- Covers the machine under and behind a turning ring of magazines. Wax crumbs fall on it.
- Datum: x from the centreline, y from the front face, z from the bench.
- Ring: axis at (77.5, 79), radius 91 mm, lowest point z 203.9. Its fixed housing, 46 mm across, rises to z 221.
- A pusher blade 4 mm thick moves on y 79 between x -31.5 and 46.5, up to z 212. Its carrier stays below z 197.
- Three M3 standoffs end at z 199: (107.5, 51), (107.5, 107), (47.5, 51).
- Left neighbour ends at x -20.2. Its front, which this cover carries on, is upright at y 0 up to z 152, runs forward and up to y -32, z 168, and leans back from there by 7.5 degrees. The front trim ends at z 137, the lid starts at y 212.4 with its top at z 435.
- Right panel: outer face x 175, top edge z 188.1 in front of y 212.4. Slots 5.2 x 2.8 mm at x 165.5: y 44, z 142, and y 212, z 390.
- A 16 mm push button at x 76, y -15, under the front overhang.
- 200 a year.

The cover has to be deck, nose, side and back wall in one, with no joint where wax could collect. That calls for a moulding, in ABS with 3 mm walls. The shell is open to the rear and lies 3 degrees askew both ways in its mould, so that deck and side wall draw freely.

The deck's top is at z 202: 3 mm of wall on the standoffs, and 1.9 mm below the magazines. Its screws must therefore be countersunk. The openings for housing and blade point upward, across the pull, so they take the mould's one slide. They leave 1 mm round the housing and 1.5 mm on each side of the blade.

The back wall starts at y 186, well behind the ring's reach at y 170, and runs into the deck in a 16 mm round that wipes clean. Two tongues enter the side panel's slots. The button's hole is drilled in a jig, since it points down and forward.

The lower front edge is at z 137.4, which leaves the same gap of 0.4 mm over the front trim as at every other edge. At z 137 it would lie hard on the trim, and a cover moulded slightly long would stand there before it reached its standoffs. The left neighbour's lower edge is at z 137 where it meets this one; its designer is asked to raise it by 0.4 mm too, so that the gap runs on in one line.

The model, in build123d:

```python
"""Deck cover."""

import functools
import math
from build123d import *

HALF, REAR = 175, 460
SKIRT_Z, TOP_Z, HOOD_Z = 18, 435, 453
WALL = 3
SEAM = 0.4
CORNER_R, EDGE_R = 10, 2.5
INSIDE_R, ROOT_R, CREASE_RUN_OUT = WALL / 2, WALL / 4, 0.1  # the rounds where two walls of a moulded cover meet, and at the root of a rib or lug
SPLIT_X = -20  # between the left neighbour and this cover
SIDE_Y, SHOULDER_Y = 44, 212  # where the steel covers begin
SIDE_STEP_Z = 188.5
DECK_Z, BACK_WALL_Y, BACK_WALL_LEAN, BACK_WALL_R = 202, 186, 7, 16
NOSE_Y, NOSE_Z, NOSE_R, CREASE_Z, LEAN = -32, 168, 14, 152, 7.5
BAND_Z = 80
BAND_LEFT_Z = 118.5
BAND_RIGHT_Z = 137
BAND_STEP_X = (-51, -36)
BUTTON_X, BUTTON_Y, BUTTON_D = (-97, 76), -15, 16
TONGUES = {1: [(SIDE_Y, 60), (SIDE_Y, 142), (SHOULDER_Y, 390)], -1: [(SIDE_Y, 60), (SIDE_Y, 390)]}  # hold each side panel's front edge
TONGUE_X, TONGUE_W, TONGUE_L, RIB = 165.5, 4, 5, 1.8
DRAFT = 0.55
DECK_TILT = (3, 0, -3)
TURRET_X, TURRET_Y = 77.5, 79
HOUSING_D = 46
DECK_SCREWS = [(TURRET_X + x, TURRET_Y + y) for x, y in ((30, -28), (30, 28), (-30, -28))]
PAWL_X = 28.5
PAWL_T = 4
CLEAR = {2: 2.4, 3: 3.4, 4: 4.5, 5: 5.5}
SUNK = 2.24
DOWN = (0, 0, -1)
RIGHT = (1, 0, 0)
FRONT = (0, -1, 0)
CUT, KEEP = Mode.SUBTRACT, Mode.INTERSECT
ON = (Align.CENTER, Align.CENTER, Align.MIN)
NOSE_FALL = (NOSE_Z - CREASE_Z) / -NOSE_Y
BUTTONS = [Plane((x, BUTTON_Y, CREASE_Z - BUTTON_Y * NOSE_FALL), x_dir=RIGHT, z_dir=(0, -NOSE_FALL, -1)) for x in BUTTON_X]


def about(middle, size):
    return middle - size / 2, middle + size / 2


def level(points, z):
    return [(x, y, z) for x, y in points]


def block(x, y, z, mode=Mode.ADD):
    with Locations((sum(x) / 2, sum(y) / 2, sum(z) / 2)):
        Box(abs(x[1] - x[0]), abs(y[1] - y[0]), abs(z[1] - z[0]), mode=mode)


def outline(shape):
    """A sketch through corners (u, v) or (u, v, radius)."""
    with BuildSketch(mode=Mode.PRIVATE) as sketch:
        points = [c[:2] for c in shape]
        turning = sum(a[0] * b[1] - a[1] * b[0] for a, b in zip(points, points[1:] + points[:1]))
        Polygon(*(points if turning > 0 else points[::-1]), align=None)
        for u, v, radius in (c for c in shape if len(c) > 2):
            fillet(sketch.vertices().sort_by_distance((u, v, 0))[0], radius)
    return sketch.sketch


def corners(u, v):
    return [(u[0], v[0]), (u[1], v[0]), (u[1], v[1]), (u[0], v[1])]


def oblong(u, v, radius):
    return [(*corner, radius) for corner in corners(u, v)]


def prism(axis, span, shape, mode=Mode.ADD):
    """An outline or sketch in (y, z), (x, z) or (x, y), extruded along x, y or z."""
    plane = {"x": Plane.YZ.offset(min(span)), "y": Plane.XZ.offset(-max(span)), "z": Plane.XY.offset(min(span))}[axis]
    return extrude(plane * (outline(shape) if isinstance(shape, list) else shape), abs(span[1] - span[0]), dir=plane.z_dir, mode=mode)


def rod(d, length, points, way, mode=Mode.ADD):
    with Locations(*[Plane(p, z_dir=way) for p in points]):
        Cylinder(d / 2, length, align=ON, mode=mode)


def drill(d, depth, points, way):
    rod(d, depth, points, way, CUT)


def countersink(d, depth, points, way):
    drill(CLEAR[d], depth, points, way)
    with Locations(*[Plane(p, z_dir=way) for p in points]):
        Cone(SUNK * d / 2, CLEAR[d] / 2, (SUNK * d - CLEAR[d]) / 2, align=ON, mode=CUT)


def face_y(z, out=0):
    """The leaning front face at height z, or a face parallel to it further out."""
    return NOSE_Y + (z - NOSE_Z) * math.tan(math.radians(LEAN)) - out / math.cos(math.radians(LEAN))


@functools.cache
def front_hull(inset):
    """The upright front with its round corners, and the nose that slopes out above it. Outside, the crease between them is rounded, and runs out on the flat sides."""
    half, start = HALF - inset if inset else HALF + CREASE_RUN_OUT, NOSE_Y - 8
    low = CREASE_Z - start * NOSE_FALL + inset * math.hypot(1, NOSE_FALL)
    with BuildPart() as hull:
        prism("z", (SKIRT_Z - inset, HOOD_Z), [(-half, inset, CORNER_R - inset), (half, inset, CORNER_R - inset), (half, REAR), (-half, REAR)])
        nose = outline([(-half, low, NOSE_R - inset), (half, low, NOSE_R - inset), (half, HOOD_Z + 30), (-half, HOOD_Z + 30)])
        extrude(Plane.XZ.offset(-start) * nose, 62, dir=Vector(0, 1, -NOSE_FALL).normalized())
        if not inset:
            block(about(0, 2 * HALF), (start, REAR), (SKIRT_Z, HOOD_Z), KEEP)
            fillet([e for e in hull.edges() if (e.center() - (0, 0, CREASE_Z)).length < 0.1], INSIDE_R)
    return hull.part


def round_hollow(hollow, wall_x):
    """Rounds the corner that runs along the nose, and on round the inner face of the side wall at wall_x."""
    on_wall = [e for e in hollow.edges() if abs(e.center().X - wall_x) < 0.01 and e.center().Z > NOSE_Z + NOSE_R and e.center().Y < SHOULDER_Y]
    fillet(on_wall, INSIDE_R)


def deck_outline(inset, end):
    top, deck = TOP_Z - inset, DECK_Z - inset
    return [(face_y(BAND_Z, -inset), BAND_Z), (end, BAND_Z), (end, top), (BACK_WALL_Y + BACK_WALL_LEAN + inset, top, BACK_WALL_R - inset),
            (BACK_WALL_Y + inset, deck, BACK_WALL_R + inset), (face_y(deck, -inset), deck, max(4 - inset, 2))]


def below_band_top(inset=0):
    left, right, (a, b) = BAND_LEFT_Z - inset, BAND_RIGHT_Z - inset, BAND_STEP_X
    return [(-HALF - 1, 0), (HALF + 1, 0), (HALF + 1, right), (b + inset / 2, right, 8 - inset), (a + inset / 2, left, 8 + inset), (-HALF - 1, left)]


def pull(tilt):
    """The way that a cover's cavity leaves it, when it lies in the mould turned by tilt."""
    return (Rot(*tilt).inverse() * Pos(FRONT)).position


def drawn(x, y, z, tilt, mode=Mode.ADD):
    """A rib whose tip has the section x, z at the rear of y; it runs forward along the mould's pull, with draft."""
    length, way = y[1] - y[0], pull(tilt)
    more, tip = length * math.tan(math.radians(DRAFT)), Plane.XZ.offset(-y[1])
    root = Pos(way * (length / -way.Y)) * (tip * outline(corners((x[0] - more, x[1] + more), (z[0] - more, z[1] + more))))
    loft([tip * outline(corners(x, z)), root], ruled=True, mode=mode)


def gusset(hollow, side, y, z, tilt):
    """Cut from a cover's hollow, it leaves the rib that carries a tongue, with round roots."""
    drawn(sorted((side * (TONGUE_X - TONGUE_W / 2 - 2), side * (HALF + 5))), (y - 60, y), about(z, RIB), tilt, CUT)
    fillet([e for e in hollow.edges(Select.NEW) if e.length > 2 * RIB], ROOT_R)


def tongue(side, y, z, tilt):
    drawn(about(side * TONGUE_X, TONGUE_W), (y - 1, y + TONGUE_L), about(z, RIB - 0.2), tilt)


@functools.cache
def deck_skin():
    with BuildPart() as part:
        prism("x", (SPLIT_X + SEAM / 2, HALF), deck_outline(0, SHOULDER_Y))
        fillet([e for e in part.edges().group_by(Axis.X)[-1] if BAND_Z + 1 < e.center().Z and e.center().Y < SHOULDER_Y - 1], EDGE_R)
        add(front_hull(0), mode=KEEP)
    return part.part


def deck_moulding():
    with BuildPart() as part:
        add(deck_skin())
        with BuildPart(mode=CUT) as hollow:
            prism("x", (SPLIT_X - 1, HALF), deck_outline(WALL, SHOULDER_Y + 1))
            add(front_hull(WALL), mode=KEEP)
            round_hollow(hollow, HALF - WALL)
            for y, z in TONGUES[1][1:]:
                gusset(hollow, 1, y, z, DECK_TILT)
        prism("y", (-1, REAR), below_band_top(-SEAM), CUT)  # leaves a gap over the front trim
        block((0, HALF + 1), (SIDE_Y, REAR), (BAND_Z, SIDE_STEP_Z), CUT)
        for y, z in TONGUES[1][1:]:
            tongue(1, y, z, DECK_TILT)
        with BuildSketch(Plane.XY.offset(DECK_Z - WALL)):  # for the housing and the blade
            with Locations((TURRET_X, TURRET_Y)):
                Circle(HOUSING_D / 2 + 1)
            add(outline(oblong((SPLIT_X - 5, PAWL_X + 20), about(TURRET_Y, PAWL_T + 3), 2)))
        extrude(amount=WALL, taper=-4, mode=CUT)
    return part.part


def button_hole(button):
    drill(BUTTON_D + 0.3, WALL + 2, [button.offset(1).origin], -button.z_dir)


with BuildPart() as part:
    add(deck_moulding())
    button_hole(BUTTONS[1])
    countersink(3, WALL, level(DECK_SCREWS, DECK_Z), DOWN)  # under the ring

result = part.part
```
